Datum: on the base plate, below the cutter's rod axis; x right, y rear.
- Guides a hardened cutter through a 50 mm stroke along y and holds its tail down.
- Cutter's keel: sides at x = -9 and 4, sole at z = 15. Its foot reaches to x = -14 and is 5.5 high. The blade's underside is at z = 27.
- The cut, at y = -94 and z = 23.75, pushes the cutter toward -x with 3.5 kN. The keel then ends at y = 49. The rod pushes 21 mm higher with 11.6 kN.
- Base: M8 screws from below at (-7, ±36), reaching 14 in; 8 mm dowels at (-4.5, ±51), 12 in.
- Neighbours: a plate edge at x = -26.8; a cutting block from x = 4.4 to the right, ahead of y = -37.
- Greased once a shift from the right. Twelve a year.

The side push acts ahead of the guide, so its front end carries more than the 3.5 kN: 3.5 x 143 / 109 = 4.6 kN. A lip 5.9 mm thick meets the keel at the wire's height and also hooks over its foot, which stops the tail rising. The wall behind it is 11 mm thick. If 30 mm of its length share the load, it bends at about 65 MPa on every cut. CuAl10 takes that and runs well against hardened steel.

The part is milled from a block 120 mm long, with a straight channel open at both ends. Play is 0.1 mm in width and under the lip. The front 30 mm are narrowed to x = 3, which clears the cutting block; the left wall, which takes the push, runs the full length.

A nipple on the right feeds a 56 mm groove in the floor. The dowel holes go right through to the channel.

The part in CadQuery (millimetres):

```python
"""Cutter guide. Its origin lies under the rod's axis. The lip's corner is nicked to clear the root of the keel."""

import math
import cadquery as cq

TAP_DRILL = {6: 5, 8: 6.8, 10: 8.5, 12: 10.2}
DOWEL_SLIP = 0.04  # in the upper piece, which so goes on and comes off by hand
DRILL_POINT = 118
ROOT_R = 0.5  # in the grease groove; also the nick in the lip's corner, each way
BASE_T = 20
NIPPLE = 6
NIPPLE_TAPPED = 8
RISER_D = 3
RISER_OVERRUN = 2  # of the channel
GROOVE_W = 4
GROOVE_DEPTH = 1
BAR = 36  # square
BLADE_W = 22
KEEL_W, KEEL_H = 13, 12
HOOK_W, HOOK_H = 5, 5.5  # the keel's foot, under the guide's lip
GUIDE_L = 120
GUIDE_SIDES = (-25.5, 11)  # from the rod's axis
GUIDE_NOSE_L, GUIDE_NOSE_SIDE, GUIDE_NOSE_R = 30, 3, 7  # the narrow end, beside the cutting block
GUIDE_SCREW = 8
GUIDE_SCREWS = [(-7, -36), (-7, 36)]
GUIDE_DOWEL = 8
GUIDE_DOWELS = [(-4.5, -51), (-4.5, 51)]
GUIDE_ROOM = 0.5  # under the blade and beside the hook
KEEL_PLAY = 0.1  # in width and under the lip
GUIDE_FEED_X, GUIDE_GROOVE_L = -5, 52  # the grease groove in its floor
GUIDE_NIPPLE_AT = (0, 9)  # along and up
SQUARE = 90
AXIS_Z = BASE_T + SQUARE / 2
BLADE_FACE = BLADE_W - BAR / 2
KEEL_SIDE = BLADE_FACE - KEEL_W
KEEL_SOLE = -BAR / 2 - KEEL_H
GUIDE_H = AXIS_Z - BAR / 2 - GUIDE_ROOM - BASE_T
GUIDE_FLOOR = AXIS_Z + KEEL_SOLE - BASE_T
GUIDE_LIP = GUIDE_FLOOR + HOOK_H + KEEL_PLAY
GUIDE_WALLS = (KEEL_SIDE - KEEL_PLAY / 2, BLADE_FACE + KEEL_PLAY / 2)
GUIDE_UNDERCUT = KEEL_SIDE - HOOK_W - GUIDE_ROOM


def blind_hole(drill, drill_depth, d, depth):
    """A drilled hole with its point, along -z, tapped or reamed to d for the given depth."""
    point = drill / 2 / math.tan(math.radians(DRILL_POINT / 2))
    return (
        cq.Workplane("XZ")
        .polyline([
            (0, 0), (d / 2, 0), (d / 2, -depth), (drill / 2, -depth),
            (drill / 2, -drill_depth), (0, -drill_depth - point),
        ])
        .close()
        .revolve(360, (0, 0), (0, 1))
    )


def grease_channel(riser_at):
    return blind_hole(TAP_DRILL[NIPPLE], riser_at + RISER_OVERRUN, NIPPLE, NIPPLE_TAPPED)


def guide_blank():
    (left, right), end = GUIDE_SIDES, GUIDE_L / 2
    step = GUIDE_NOSE_L - end
    return (
        cq.Workplane("XY")
        .polyline([
            (left, -end), (GUIDE_NOSE_SIDE, -end), (GUIDE_NOSE_SIDE, step),
            (right, step), (right, end), (left, end),
        ])
        .close()
        .extrude(GUIDE_H)
        .edges(cq.selectors.NearestToPointSelector((GUIDE_NOSE_SIDE, step, GUIDE_H / 2)))
        .fillet(GUIDE_NOSE_R)
    )


left, right = GUIDE_WALLS
keelway = (
    cq.Workplane("XZ")
    .polyline([
        (GUIDE_UNDERCUT, GUIDE_FLOOR), (right, GUIDE_FLOOR), (right, GUIDE_H),
        (left, GUIDE_H), (left, GUIDE_LIP), (GUIDE_UNDERCUT, GUIDE_LIP),
    ])
    .close()
    .extrude(GUIDE_L, both=True)
)
nick = (
    cq.Workplane("XZ")
    .center(left, GUIDE_LIP)
    .rect(2 * ROOT_R, 2 * ROOT_R)
    .extrude(GUIDE_L, both=True)
)
guide = guide_blank().cut(keelway).cut(nick)

for points, d in ((GUIDE_SCREWS, GUIDE_SCREW), (GUIDE_DOWELS, GUIDE_DOWEL + DOWEL_SLIP)):
    guide = guide.cut(cq.Workplane("XY").pushPoints(points).circle(d / 2).extrude(GUIDE_FLOOR))

groove = (
    cq.Workplane("XY", origin=(GUIDE_FEED_X, 0, GUIDE_FLOOR))
    .slot2D(GUIDE_GROOVE_L + GROOVE_W, GROOVE_W, 90)
    .extrude(-GROOVE_DEPTH)
    .faces("<Z")
    .edges()
    .fillet(ROOT_R)
)
channel = (
    grease_channel(GUIDE_SIDES[1] - GUIDE_FEED_X)
    .rotate((0, 0, 0), (0, 1, 0), 90)
    .translate((GUIDE_SIDES[1], *GUIDE_NIPPLE_AT))
)
riser = (
    cq.Workplane("XY", origin=(GUIDE_FEED_X, *GUIDE_NIPPLE_AT))
    .circle(RISER_D / 2)
    .extrude(GUIDE_FLOOR)
)

result = guide.cut(groove).cut(channel).cut(riser)
```
